- A sprung arm that carries one castor of a patrol robot. Datum: its pivot axis; x toward the castor, y up, mm. It swings from -3° to +5°.
- Pivot pin: 14 mm seat, 19 long, drawn in by an M8 screw and washer against a 24 mm collar.
- Castor: M10 x 15 stem, bearing face at (183, 50). Its wheel, 100 x 50, trails by 26 with the axle 75 below that face, and swivels fully round. Worst load 370 N up.
- Spring: 22 across at x 74. Its seat lies at y 0 on an 8 mm peg and presses with up to 340 N.
- Rubber buffer: 20 across, 15 high, M6 x 18 stud. It must land flat on the chassis, at y 59 and x 100, at +5°.
- Chassis: underside at y 59. Over the castor it is open from x 112 to 225, 84 wide, under an arch with its roof at y 104; the arm's head may rise into this.
- Droop stop: an 8 mm pin meets the edge of a 20 mm hole, centred 34 above the pivot, at -3°.
- Used on left and right; wet floors; 800 a year.

Pivot, spring, buffer and castor stem lie in one plane, so the arm is a profile milled from 20 mm 6061-T6 plate, with the pivot and stop-pin seats bored in one set-up.

The wheel swivels underneath and the chassis lies close above, so the arm must arch over. That leaves a neck about 12 mm deep near x 120. With the castor trailing outward, the load acts 89 mm further out: 370 × 89 = 33 N m on 480 mm³, or 69 MPa, a quarter of the yield strength. With the castor trailing sideways, the neck is also twisted by 370 × 26 = 9.6 N m: 14 MPa of shear on top of 49 MPa of bending, together 54 MPa, which is less.

The spring's bed is level with the pivot. The buffer's pad slopes by 5°, so that it is parallel to the chassis when it lands. A horn above the pivot holds the droop pin. The head is 18 mm thick and takes the whole stem.

Both bores have a lead-in on each face, so the same piece fits either side. A set screw from below secures the pivot pin.

The model, in CadQuery:

```python
"""Swing arm."""

from math import radians, tan
import cadquery as cq

PITCH = {3: 0.5, 4: 0.7, 5: 0.8, 6: 1, 8: 1.25, 10: 1.5}
TAP_DRILL = {3: 2.5, 4: 3.3, 5: 4.2, 6: 5, 8: 6.8, 10: 8.5}
CHAMFER = 0.5
CHASSIS_Z = 134
BEAM_Y = 138
CASTOR_Y = 247
CASTOR_H = 125
CASTOR_STEM = (10, 15)
PIVOT_Y, PIVOT_Z = 64, 75
ARM_T, ARM_SWING = 20, (-3, 5)
ARM_LOW, ARM_PAD, ARM_NECK, ARM_HEAD = 18, 100, 121, 18
PIVOT_SEAT = 14
BLOCK_PORT = 20
BLOCK_PORT_UP = 34
DROOP_PIN = (8, 32)  # stands in the 20 mm hole beside the arm and ends the arm's droop
BUMP_BUFFER = (20, 15, 6, 18)  # diameter, height, stud, stud's length
SEAT_PEG = (8, 2.8)
SLIP_FIT = 0.02


def rounded(points):
    """A polygon of (x, y, corner radius)."""
    wire = cq.Wire.makePolygon([cq.Vector(x, y, 0) for x, y, _ in points], close=True)
    for x, y, radius in points:
        corner = min(wire.Vertices(), key=lambda v: (v.Center() - cq.Vector(x, y, 0)).Length)
        wire = wire.fillet2D(radius, [corner])
    return wire


def hole(place, d, depth):
    """A hole that runs down the place's y axis."""
    profile = [(0, 0), (d / 2, 0), (d / 2, -depth), (0, -depth)]
    return place.polyline(profile).close().revolve(360, (0, 0, 0), (0, 1, 0))


def drilled(place, d, depth):
    """A blind hole that ends in the drill's point."""
    profile = [(0, 0), (d / 2, 0), (d / 2, -depth), (0, -depth - 0.3 * d)]
    return place.polyline(profile).close().revolve(360, (0, 0, 0), (0, 1, 0))


def tapped(place, d, depth):
    """A blind tapped hole; the tap drill runs on by three pitches and ends in its point."""
    return hole(place, d, depth).union(drilled(place, TAP_DRILL[d], depth + 3 * PITCH[d]))


DROP = CHASSIS_Z - PIVOT_Z
ARM_L = CASTOR_Y - PIVOT_Y
ARM_RISE = CASTOR_H - PIVOT_Z
ARM_SEAT = cq.Workplane("XY", origin=(BEAM_Y - PIVOT_Y, 0, 0))
ARM_SET_SCREW = cq.Workplane("XY", origin=(0, -ARM_LOW, 0)).transformed(rotate=(0, 0, 180))
BUMP_PAD = cq.Workplane("XY").transformed(rotate=(0, 0, -ARM_SWING[1])).center(ARM_PAD, DROP - BUMP_BUFFER[1])  # the buffer rides on the arm, and lands flat under the chassis
DROOP_PIN_AT = cq.Workplane("XY").transformed(rotate=(0, 0, -ARM_SWING[0])).center((BLOCK_PORT - DROOP_PIN[0]) / 2, BLOCK_PORT_UP)


def arm_outline():
    """A horn for the droop pin, a bed for the spring, a pad for the buffer, and a neck that arches over the castor's sweep."""
    pad = BUMP_PAD.plane.toWorldCoords((-BUMP_BUFFER[0] / 2 - 1, 0)).toTuple()[:2]
    horn, top, tip, throat = BLOCK_PORT_UP + 10, ARM_RISE + ARM_HEAD, ARM_L + 12, ARM_NECK + ARM_HEAD
    return rounded([
        (-15, -ARM_LOW, 10), (-7, horn, 8), (12, horn, 8), (22, 0, 10), (pad[0], 0, 5.5), (*pad, 1), (ARM_NECK, pad[1] - (ARM_NECK - pad[0]) * tan(radians(ARM_SWING[1])), 5.5),
        (ARM_NECK + 8, top, 14), (tip, top, 3), (tip, ARM_RISE, 1), (throat + 3, ARM_RISE, 5.5), (throat, 30, 4), (ARM_PAD + 11, 18, 36), (ARM_PAD, -ARM_LOW, 6),
    ])


ARM_BORES = [(PIVOT_SEAT, (0, 0)), (DROOP_PIN[0] - SLIP_FIT, DROOP_PIN_AT.plane.origin.toTuple()[:2])]
BUMP_TAP = (BUMP_BUFFER[2], BUMP_BUFFER[3] + 1.5)
ARM_THREADS = [
    (cq.Workplane("XY", origin=(ARM_L, ARM_RISE + ARM_HEAD, 0)), CASTOR_STEM[0], ARM_HEAD),
    (ARM_SET_SCREW, 5, ARM_LOW - PIVOT_SEAT / 2 + 1),
]
PEG_SEAT = (SEAT_PEG[0], SEAT_PEG[1] + 0.2)

arm = cq.Workplane("XY").add(arm_outline()).toPending().extrude(ARM_T / 2, both=True)

# Bores with a lead-in on both faces, so that one piece serves both hands
for d, centre in ARM_BORES:
    arm = arm.cut(cq.Workplane("XY").pushPoints([centre]).circle(d / 2).extrude(ARM_T, both=True))
arm = arm.edges("%CIRCLE").filter(lambda e: e.IsClosed()).chamfer(CHAMFER)

arm = arm.cut(tapped(BUMP_PAD, *BUMP_TAP))
arm = arm.cut(drilled(ARM_SEAT, *PEG_SEAT))
for thread in ARM_THREADS:
    arm = arm.cut(hole(*thread))

result = arm
```
